A cinema camera of up to 2 kg stands on a platform hinged at its rear. On the right side we need the member that holds the platform's angle, at settings 5° apart from 5° to 35°; the left side has its own and shares the load. With the lock screw out, the platform must not swing beyond that range.

From the hinge axis, x outward from the craft's centre line:
- On the platform: an M3 thread 50 mm ahead, level with the hinge, in a lug whose face is at x 50.
- On the base: an M3 thread 55 mm ahead and 3 mm below, in a round boss 6 mm across, its end at x 50.8.
- The base's edge, at x 49.5, lies beside the member's path.

The camera's weight can act 57.5 mm ahead of the hinge. Allow for 5 g. 200 a year.

A positive lock can't creep as a friction clamp may, so the link has a row of seven 3.2 mm holes, one for each setting. They lie on an arc of 55.1 mm radius about the hinge, 4.8 mm apart, with 1.6 mm between them. A screw through one hole enters the boss on the base, and another fixes the link's upper eye to the platform.

It is milled from aluminium 6061-T6, 3 mm thick and 9.5 wide. At 5 g the camera gives 98 N × 57.5 mm. Shared by two links at a lever of at least 43 mm, that is 66 N each. Compression and bending together stay near 13 MPa at a hole.

A channel 6.3 mm wide and 0.8 deep on the inner face follows the same arc. The boss runs in it, and its closed ends stop the platform at 5° and 35° while the lock screw is out. The inner face passes the base's edge with 0.5 mm to spare.

The model, in FreeCAD:

```python
"""Right tilt link."""

import FreeCAD as App
import Part
from FreeCAD import Vector
from math import atan2, cos, degrees, hypot, radians, sin

LUG_H = 7
HINGE_H = 10
HINGE_Y = 59
TILT_RANGE = (5, 35)
TILT_STEP = 5
LOCK_Y, LINK_ARM, LINK_T, LINK_W, LINK_HOLE = 114, 50, 3, 9.5, 3.2
LOCK_BOSS_D = 6
LINK_CHANNEL = 0.8
LINK_R = hypot(LOCK_Y - HINGE_Y, HINGE_H - LUG_H)
LOCK_ANGLE = degrees(atan2(LUG_H - HINGE_H, LOCK_Y - HINGE_Y))


def turned(point, angle, about=(0, 0)):
    x, y, a = point[0] - about[0], point[1] - about[1], radians(angle)
    return Vector(about[0] + x * cos(a) - y * sin(a), about[1] + x * sin(a) + y * cos(a), 0)


def arc_slot(centre, radius, start, end, width):
    def at(r, y, angle):
        return turned((centre[0] + r, centre[1] + y), angle, centre)

    inner, outer, middle = radius - width / 2, radius + width / 2, (start + end) / 2
    edges = [
        Part.Arc(at(outer, 0, start), at(outer, 0, middle), at(outer, 0, end)).toShape(),
        Part.Arc(at(outer, 0, end), at(radius, width / 2, end), at(inner, 0, end)).toShape(),
        Part.Arc(at(inner, 0, end), at(inner, 0, middle), at(inner, 0, start)).toShape(),
        Part.Arc(at(inner, 0, start), at(radius, -width / 2, start), at(outer, 0, start)).toShape(),
    ]
    return Part.Face(Part.Wire(edges))


LINK_STATIONS = [LOCK_ANGLE - tilt for tilt in range(TILT_RANGE[0], TILT_RANGE[1] + 1, TILT_STEP)]


def make_left_tilt_link():
    """The origin is the platform's hinge and x runs along the platform; the lock screw passes through one hole of the row, and the channel's ends stop the swing while it is out."""
    inner, outer, low, high = LINK_R - LINK_W / 2, LINK_R + LINK_W / 2, LINK_STATIONS[-1], LINK_STATIONS[0]
    back_start, back_end = turned((outer, 0), low), turned((outer, 0), high)
    eye_start, eye_end = Vector(LINK_ARM + 4, 2, 0), Vector(LINK_ARM - 4.5, 0, 0)
    belly_start, belly_end = turned((inner, 0), high - 8), turned((inner, 0), low)
    outline = Part.Wire([
        Part.Arc(back_start, turned((outer, 0), (low + high) / 2), back_end).toShape(),
        Part.LineSegment(back_end, eye_start).toShape(),
        Part.Arc(eye_start, Vector(LINK_ARM - 1, 4.4, 0), eye_end).toShape(),
        Part.LineSegment(eye_end, belly_start).toShape(),
        Part.Arc(belly_start, turned((inner, 0), (low + high) / 2), belly_end).toShape(),
        Part.Arc(belly_end, turned((LINK_R, -LINK_W / 2), low), back_start).toShape(),
    ])
    link = Part.Face(outline).translated(Vector(0, 0, -LINK_T / 2)).extrude(Vector(0, 0, LINK_T))

    slot = arc_slot((0, 0), LINK_R, low, high, LOCK_BOSS_D + 0.3)
    channel = slot.translated(Vector(0, 0, LINK_T / 2 - LINK_CHANNEL)).extrude(Vector(0, 0, LINK_CHANNEL + 1))
    link = link.cut(channel)

    down = Vector(0, 0, -LINK_T)
    holes = [Part.makeCylinder(LINK_HOLE / 2, 2 * LINK_T, turned((LINK_R, 0), angle) + down) for angle in LINK_STATIONS]
    holes.append(Part.makeCylinder(3.1 / 2, 2 * LINK_T, Vector(LINK_ARM, 0, 0) + down))
    return link.cut(holes)


result = make_left_tilt_link().mirror(Vector(0, 0, 0), Vector(0, 0, 1))
Part.show(result)
```
